A welding robot's last axis is driven round a corner by two small gears. This job is the driven one. Its mate has 14 teeth of module 1.25 and 20° pressure angle, the axes cross at 90°, and the speed must fall by 1.5.

Measure from the point where the axes cross. The shaft is 8 mm with one flat 1 mm deep, and its tip lies at 7.7 mm, with an M3 thread for a screw and 12 mm washer. A shim of 10.5 mm outside diameter supports the gear at 15 mm. The housing is a 33 mm bore round the mate's axis, narrowing to 29 mm from 8.5 mm outboard of the shaft's axis.

Peak torque is 2.8 N m, reversing, at up to 635 rpm in grease. Play shows directly at the welding wire. We build 1,500 a year.

The ratio gives 14 × 1.5 = 21 teeth, a pitch diameter of 26.25 mm at the heel. The teeth's back corner lies 12.2 mm from the shaft's axis and 10.1 mm from the crossing point. It is √(12.2² + 10.1²) = 15.8 mm out, inside the 16.5 mm housing radius.

With a 4 mm face the mean radius is 11.5 mm, so the teeth carry 2.8 / 0.0115 = about 245 N, reversing. I use 16MnCr5: turned with a 6 mm bore, teeth milled, then case hardened for wear over a tough core. Hardening moves the teeth and the bore by hundredths of a millimetre. So the bore is wire-cut to its D shape afterwards, and the teeth are lapped with the mate's; the two gears then stay a pair.

An 18 mm recess in the front takes the washer and screw head. Its floor is at 7.5 mm, 0.2 beyond the shaft's tip, so the screw clamps the gear and not the shaft. The 11 mm back is ground after hardening, because it sits on the shim that sets the mesh. The D-shaped bore has 0.01 mm of play on its flat.

The model, in CadQuery:

```python
"""Bevel wheel."""

import math
import cadquery as cq


def polar(radius, angle):
    return radius * math.cos(math.radians(angle)), radius * math.sin(math.radians(angle))


WRIST_SHAFT, FLAT_DEPTH = 8, 1
FLAT_PLAY = 0.01
BEVEL_MODULE, BEVEL_FACE, BEVEL_PINION, BEVEL_WHEEL = 1.25, 4, 14, 21
BEVEL_ROOT_GAP = 1.06  # least width of a tooth space
BEVEL_BACKLASH = 0.025
WHEEL_WEB, WHEEL_BACK = 7.5, 15


def flatted_bore(low, high, d=WRIST_SHAFT):
    radius, flat = d / 2 + 0.01, d / 2 - FLAT_DEPTH + FLAT_PLAY
    half = math.sqrt(radius**2 - flat**2)
    return (
        cq.Workplane("XY", origin=(0, 0, low))
        .moveTo(flat, -half)
        .lineTo(flat, half)
        .threePointArc((-radius, 0), (flat, -half))
        .close()
        .extrude(high - low)
    )


def tooth_half_angle(module, teeth, backlash, radius):
    """Half the angle that an involute tooth of 20 degrees fills at a radius."""
    def involute(r):
        angle = math.acos(min(module * teeth / 2 * math.cos(math.radians(20)) / r, 1))
        return math.tan(angle) - angle
    return math.degrees((math.pi / 2 - backlash / module) / teeth + involute(module * teeth / 2) - involute(radius))


def bevel_point(teeth, mate, height, share=1):
    """Radius and distance from the apex, at a height over the pitch cone and a share of the way from the apex to the heel."""
    cone = math.atan2(teeth, mate)
    return share * (BEVEL_MODULE * teeth / 2 + height * math.cos(cone)), share * (BEVEL_MODULE * mate / 2 - height * math.sin(cone))


def bevel_space(teeth, mate):
    """One tooth space, toward +x: the involute of the back cone, narrowing to the apex."""
    virtual = teeth / math.cos(math.atan2(teeth, mate))
    pitch = BEVEL_MODULE * virtual / 2
    sections = []
    for share in (0.62, 1.12):
        sides = [[], []]
        for h in (-1.2, -0.6, 0, 0.6, 1.3):
            r = pitch + BEVEL_MODULE * h
            u, v = polar(r, 180 / virtual - tooth_half_angle(BEVEL_MODULE, virtual, BEVEL_BACKLASH, r))
            x, z = bevel_point(teeth, mate, u - pitch, share)
            y = max(share * v, BEVEL_ROOT_GAP / 2)
            sides[0].append(cq.Vector(x, -y, z))
            sides[1].append(cq.Vector(x, y, z))
        sections.append(cq.Wire.assembleEdges([
            cq.Edge.makeSpline(sides[0]),
            cq.Edge.makeLine(sides[0][-1], sides[1][-1]),
            cq.Edge.makeSpline(sides[1][::-1]),
            cq.Edge.makeLine(sides[1][0], sides[0][0]),
        ]))
    return cq.Solid.makeLoft(sections, True)


def bevel_teeth(teeth, mate):
    space = bevel_space(teeth, mate)
    return cq.Workplane("XY").polarArray(0, 0, 360, teeth).eachpoint(lambda place: space.moved(place))


def wheel_blank(teeth, mate):
    toe = bevel_point(teeth, mate, BEVEL_MODULE, 1 - 2 * BEVEL_FACE / (BEVEL_MODULE * math.hypot(teeth, mate)))
    tip, root = bevel_point(teeth, mate, BEVEL_MODULE, 0.98), bevel_point(teeth, mate, -1.3 * BEVEL_MODULE)
    outside = [toe, tip, (tip[0], tip[1] + 0.4), root, (5.5, root[1]), (5.5, WHEEL_BACK)]
    inside = [(9, toe[1]), (9, WHEEL_WEB), (3, WHEEL_WEB), (3, WHEEL_BACK - 1.5), (4.5, WHEEL_BACK)]
    return cq.Workplane("XZ").polyline(outside + inside[::-1]).close().revolve(360, (0, 0, 0), (0, 1, 0))


wheel = (
    wheel_blank(BEVEL_WHEEL, BEVEL_PINION)
    .cut(flatted_bore(WHEEL_WEB, WHEEL_BACK))
    .cut(bevel_teeth(BEVEL_WHEEL, BEVEL_PINION))
)

result = wheel
```
